A rubber track turns round this free-running wheel at the front of a small carrier, 1,116 mm from a sprocket of 205 mm root diameter on an axis at the same height, and the upper run should be level. Measured from the wheel's middle plane, two rows of guide horns leave about 24 mm between them, the fork's arms stand 32 mm to each side, and two 20 x 47 x 14 mm bearings sit 6 to 20 mm out on either side of a 12 mm spacing ring, with a 28 x 40 x 5 seal beyond one and a DIN 472 circlip and a 28 x 47 x 5 seal beyond the other. It turns at about 58 rpm in mud, under up to 4 kN of track pull and knocks from stones; the yearly need is 240.

A tread of 204 mm keeps the upper run level with the sprocket. At 20 mm wide, it leaves about 2 mm to the horns on each side.

Stones knock the rim directly, so I choose ductile iron rather than brittle grey iron. Sand casting suits 240 a year and puts metal only where it works: a 7 mm rim, a 5 mm web and a 60 mm hub, with 3 degrees of draft from the middle and 4 mm fillets at the web.

The hub is 56 mm long, which holds bearings and seals and stays 4 mm clear of each arm. Tread, hub faces and bore are turned. The bearing seat is 46.98 mm, a press fit, because the outer rings turn with the wheel.

One side has a lip of 40 mm bore that stops the first bearing and seats the smaller seal. The other has the circlip groove, so both bearings go in from one side.

CAD program (CadQuery, mm):

```python
"""Idler."""

import math
import cadquery as cq

WHEEL_BEARING = (20, 47, 14)
IDLER_D = 204
IDLER_W = 20
IDLER_RIM = 7
IDLER_HUB_L = 56
WEB_T, WHEEL_HUB_D, CAST_FILLET, DRAFT, TREAD_EDGE = 5, 60, 4, 3, 1
SEAT_D = WHEEL_BEARING[1] - 0.02  # N7: the outer rings turn with the wheel
LIP_BORE = 40
CIRCLIP_GROOVE = (49.5, 1.85)
IDLER_SPACER_L = 12
IDLER_STACK = 2 * WHEEL_BEARING[2] + IDLER_SPACER_L


def section(points):
    """Half the section of a round piece, from (radius, height) corners."""
    return cq.Workplane("XZ").polyline(points).close()


def cast_wheel_section(d, width, rim, hub_l):
    """Half the section of a disc wheel without its bore: hub, web and rim, drafted from the middle."""
    slope = math.tan(math.radians(DRAFT))
    hub_r, rim_r = WHEEL_HUB_D / 2, d / 2 - rim
    upper = [(0, hub_l / 2), (hub_r - slope * (hub_l - WEB_T) / 2, hub_l / 2), (hub_r, WEB_T / 2),
             (rim_r - slope * (width - WEB_T) / 2, WEB_T / 2), (rim_r, width / 2), (d / 2, width / 2)]
    points = [(r, -z) for r, z in upper] + upper[::-1]
    web_corners = cq.selectors.BoxSelector((0, -WEB_T / 2 - 0.01, -1), (d / 2, WEB_T / 2 + 0.01, 1))
    half = cq.Sketch().polygon([*points, points[0]]).vertices(web_corners).fillet(CAST_FILLET).reset()
    return cq.Workplane("XZ").placeSketch(half)


def bore_profile(hub_l, stack):
    """(radius, z) corners of a wheel's bore from its mouth down: lead-in, circlip groove, seat for two 6204, lip with the seal's seat."""
    top, seat, clip = hub_l / 2, SEAT_D / 2, stack / 2
    return [(seat + 0.5, top), (seat, top - 0.5), (seat, clip + CIRCLIP_GROOVE[1]), (CIRCLIP_GROOVE[0] / 2, clip + CIRCLIP_GROOVE[1]),
            (CIRCLIP_GROOVE[0] / 2, clip), (seat, clip), (seat, -clip), (LIP_BORE / 2, -clip), (LIP_BORE / 2, 0.5 - top), (LIP_BORE / 2 + 0.5, -top)]


d = IDLER_D
width = IDLER_W
rim = IDLER_RIM
hub_l = IDLER_HUB_L
stack = IDLER_STACK

wheel = (
    cast_wheel_section(d, width, rim, hub_l)
    .revolve(360, (0, 0, 0), (0, 1, 0))
    .edges(cq.selectors.RadiusNthSelector(-1))
    .chamfer(TREAD_EDGE)
)
bore = section([(0, hub_l / 2), *bore_profile(hub_l, stack), (0, -hub_l / 2)]).revolve(360, (0, 0, 0), (0, 1, 0))

result = wheel.cut(bore)
```
